At the end of a helicopter's tail boom, a fairing closes the step between boom and tail gearbox, and carries the upright fin. Datum: the gearbox's centre.

- The boom has twelve flats. It ends 34 mm ahead, 90.6 mm across, and grows by 51 mm for each metre forward.
- Four M4 screws with 7.6 mm heads sit round the boom, 41 mm ahead. They must stay within reach.
- The gearbox comes in from behind, with its output shaft already sticking out to the right.
- A bracket is screwed under the gearbox. Its stem, 18 mm wide, runs down out of the fairing.
- The fin stands on top, 55 mm above the datum. Its foot is 26 mm thick and runs from 232 mm ahead to 20 mm behind, the last 18 mm of it over the tail cone. Side wind puts about 10 N on it.
- A tail cone joins on 2 mm behind the datum and must come off for service.
- Rain and sun. 60 a year.

The shape is hollow, tapered and cut open on several sides. Printing it in PA12 powder needs no mould, and paint keeps the sun off.

Round the gearbox and the last 200 mm of the boom, the walls are 2 mm. In front of that they are 3 to 12 mm: the inside follows the boom's twelve flats with 0.1 mm of room, and the front runs out to a slanted edge about 330 mm ahead. The first part has no hollow beyond the boom itself, so it grips the boom like a collar and gives the glue a long joint.

The top is flat and at least 28 mm wide where the fin's 26 mm foot stands. Four 9 mm holes let a key and the heads of the boom's screws through.

On the right an 84 mm round opening runs out over the rear edge. The gearbox can so slide in with its shaft in place. A 44 mm wide window underneath clears the bracket, and there is one on the left as well. Two screw holes in the top hold the cone, which leaves without disturbing the glued joint. The fin's foot must be glued to the fairing only, and stay dry on its last 18 mm, or it holds the cone fast.

CAD program (CadQuery, mm):

```python
"""Tail fairing. The gearbox's centre is at (1832, 0, 727); x runs aft, y to the right and z up."""

from math import asin, atan, cos, degrees, radians, sin, tan
import cadquery as cq


def rounded(workplane, points, radius=0):
    """A polygon with its corners rounded; a third number is that corner's own radius."""
    for i, p in enumerate(points):
        size = p[2] if len(p) > 2 else radius
        corner = cq.Vector(*p[:2])
        before = (cq.Vector(*points[i - 1][:2]) - corner).normalized()
        after = (cq.Vector(*points[(i + 1) % len(points)][:2]) - corner).normalized()
        half = before.getAngle(after) / 2
        start = corner + before * (size / tan(half))
        middle = corner + (before + after).normalized() * (size / sin(half) - size)
        end = corner + after * (size / tan(half))
        workplane = workplane.lineTo(start.x, start.y) if i else workplane.moveTo(start.x, start.y)
        workplane = workplane.threePointArc((middle.x, middle.y), (end.x, end.y))
    return workplane.close()


def plate(workplane, u0, v0, u1, v1, radius):
    return rounded(workplane, [(u0, v0), (u1, v0), (u1, v1), (u0, v1)], radius)


def polar(radius, *angles):
    return [(radius * cos(radians(a)), radius * sin(radians(a))) for a in angles]


TAPPING_CLEAR = 3.9
DRIVE_Z = 727  # height of the gearbox's centre
BOOM_ROOT, BOOM_END, BOOM_LENGTH, BOOM_HALF, BOOM_WALL, BOOM_BEND, BOOM_FLATS = (398, 705), (1798, DRIVE_Z), 1400, (81, 45.3), 0.8, 42, 12
BOOM_TILT = degrees(asin((BOOM_END[1] - BOOM_ROOT[1]) / BOOM_LENGTH))
PLUG_SCREWS = (1791, 30, 150, 210, 330)  # x, and angles round the boom
BOOM_PLACE = cq.Location((BOOM_ROOT[0], 0, BOOM_ROOT[1]), (0, -BOOM_TILT, 0))


def boom_half(x):
    return BOOM_HALF[0] + (BOOM_HALF[1] - BOOM_HALF[0]) * (x - BOOM_ROOT[0]) / BOOM_LENGTH


def boom_section(x, half, more=0):
    step = 360 / BOOM_FLATS
    corners = polar((half + more) / cos(radians(step / 2)), *[step * (k + 0.5) for k in range(BOOM_FLATS)])
    return rounded(cq.Workplane("YZ", origin=(x, 0, 0)), corners, BOOM_BEND + BOOM_WALL + more).val()


def boom_body(more=0):
    sections = [boom_section(x, half, more) for x, half in zip((0, BOOM_LENGTH), BOOM_HALF)]
    return cq.Workplane(obj=cq.Solid.makeLoft(sections, True).moved(BOOM_PLACE))


def boom_bores(x, *angles, d, height):
    """Cylinders that stand on the boom's flats, at angles from +y."""
    lean = atan((BOOM_HALF[0] - BOOM_HALF[1]) / BOOM_LENGTH)
    bore = cq.Solid.makeCylinder(
        d / 2, height, cq.Vector(x - BOOM_ROOT[0], boom_half(x), 0), cq.Vector(sin(lean), cos(lean), 0)
    )
    return [bore.moved(BOOM_PLACE * cq.Location((0, 0, 0), (1, 0, 0), a)) for a in angles]


TAIL_X = 1832
FAIRING_WALL, FAIRING_TOP, CONE_X, CONE_SCREWS = 2, 782, 1834, [(1826, -14), (1826, 14)]
FAIRING = [(1498, 56, 666, 779, 50), (1598, 54, 669, FAIRING_TOP, 40), (CONE_X, 49, 677, FAIRING_TOP, 28)]
FAIRING_EDGE = [(1551, 790), (1500, 712), (1650, 660), (1900, 660), (1900, 790)]
ROTOR_WINDOW, BRACKET_WINDOW = (TAIL_X + 4, DRIVE_Z + 8, 84), (1804, 1862, 22)
CASE_WINDOW = (1804, 700, 1858, 744)  # on the left


def fairing_body(rows, wall=0):
    sections = []
    for x, half, low, high, r in rows:
        u, bottom, top = half - wall, low + wall, high - wall
        low_r, high_r = half - 4 - wall, r - wall
        corners = [(u, bottom, low_r), (u, top, high_r), (-u, top, high_r), (-u, bottom, low_r)]
        sections.append(rounded(cq.Workplane("YZ", origin=(x, 0, 0)), corners).val())
    return cq.Workplane(obj=cq.Solid.makeLoft(sections, True))


def make_tail_fairing():
    edge = rounded(cq.Workplane("XZ"), FAIRING_EDGE, 3).extrude(200, both=True)
    fairing = (
        fairing_body(FAIRING)
        .intersect(edge)
        .cut(fairing_body(FAIRING[1:], FAIRING_WALL))
        .cut(boom_body(0.1))
    )

    rotor_window = (
        cq.Workplane("XZ", origin=(0, 20, 0))
        .moveTo(*ROTOR_WINDOW[:2])
        .circle(ROTOR_WINDOW[2] / 2)
        .extrude(-50)
    )
    case_window = plate(cq.Workplane("XZ", origin=(0, -20, 0)), *CASE_WINDOW, 12).extrude(50)
    bracket_window = plate(
        cq.Workplane("XY", origin=(0, 0, 660)),
        BRACKET_WINDOW[0], -BRACKET_WINDOW[2], BRACKET_WINDOW[1], BRACKET_WINDOW[2], 4,
    ).extrude(40)
    fairing = fairing.cut(rotor_window).cut(case_window).cut(bracket_window)

    for bore in boom_bores(*PLUG_SCREWS, d=9, height=14):  # for the boom's screws
        fairing = fairing.cut(cq.Workplane(obj=bore))

    cone_holes = (
        cq.Workplane("XY", origin=(0, 0, 770))
        .pushPoints(CONE_SCREWS)
        .circle(TAPPING_CLEAR / 2)
        .extrude(20)
    )
    return fairing.cut(cone_holes)


result = make_tail_fairing()
```
